We need the upright that carries one front corner of a solar panel above the deck of a small moored buoy. Two go into each buoy, so 200 a year.

Take the top of the deck's ledge as zero. The ledge is 3 mm aluminium and leaves 22 by 22 mm of standing room in its corner, with upstands 22 mm high in front and on the outer side. The post stands against both.

Above, it meets the flat underside of an aluminium rail, 22 mm wide. That face lies 162.6 mm up at the post's axis, which is 10 mm from each upstand, and rises rearward at 5 degrees.

The panel's share and a 3 kg bird on its corner press down with at most 50 N. The place is wet and sunny, and no water may stay in the post.

Fifty newtons is almost nothing: on a 20 × 20 × 2 mm tube, with some 140 mm² of section, it makes 0.4 MPa. Welding decides the section instead. A 2 mm wall joins well to a 3 mm ledge, and 20 mm fits the 22 mm of room.

I saw the post from 6061 square tube, weld it to ledge and rail, and have it powder coated with them. The foot is cut square. The top is cut at 5 degrees, with 162.6 mm on the axis, so that the rail lies flat on all four walls without packing.

The rail closes the top, so the hollow needs a way out at the bottom. A notch 4 mm wide and 5 mm high, open at the foot, goes through the rearward wall, clear of both upstands. It vents the tube during welding, and drains it down to the ledge. A 4 mm hole centred 3 mm above the foot would vent it as well, but its lower edge would lie 1 mm above the ledge, and on 16 × 16 mm that keeps some 0.26 ml of water in. The weld must leave the notch free.

The part in OpenSCAD (millimetres):

```openscad
// Front post.

$fn = 96;

TUBE = 20;
TUBE_WALL = 2;
TUBE_R = 2.4;
BAR_Z = 165;
ANGLE_T = 3;
TRAY_Z = BAR_Z + TUBE / 2;
DECK_Z = TRAY_Z + ANGLE_T;
POST_PITCH = 466;  // level distance from the front posts to the rear ones
// vent and drain at each post's foot, on the side that isn't welded: a notch's width, and the height at which its round end is centred
POST_VENT = 4;
POST_VENT_Z = 3;
// the plane of the posts' tops, and its height midway between them
TILT = 5;
ROOF_Z = 361;
POST_RISE = POST_PITCH / 2 * tan(TILT);
FRONT_POST = ROOF_Z - DECK_Z - POST_RISE;

module rounded_square(size, r) {
    offset(r = r)
        square(size - 2 * r, center = true);
}

module tube_section() {
    difference() {
        rounded_square(TUBE, TUBE_R);
        rounded_square(TUBE - 2 * TUBE_WALL, TUBE_R - TUBE_WALL);
    }
}

length = FRONT_POST;
inward = 1;

difference() {
    linear_extrude(height = length + TUBE)
        tube_section();

    // the sloping top
    translate([0, 0, length])
        rotate([TILT, 0, 0])
            translate([-TUBE, -TUBE, 0])
                cube(2 * TUBE);

    // half of the slot lies below the foot, so that the notch is open there
    translate([0, inward * TUBE / 2, 0])
        rotate([90, 0, 0])
            linear_extrude(height = TUBE / 2, center = true)
                hull()
                    for (y = [-POST_VENT_Z, POST_VENT_Z])
                        translate([0, y])
                            circle(d = POST_VENT);
}
```
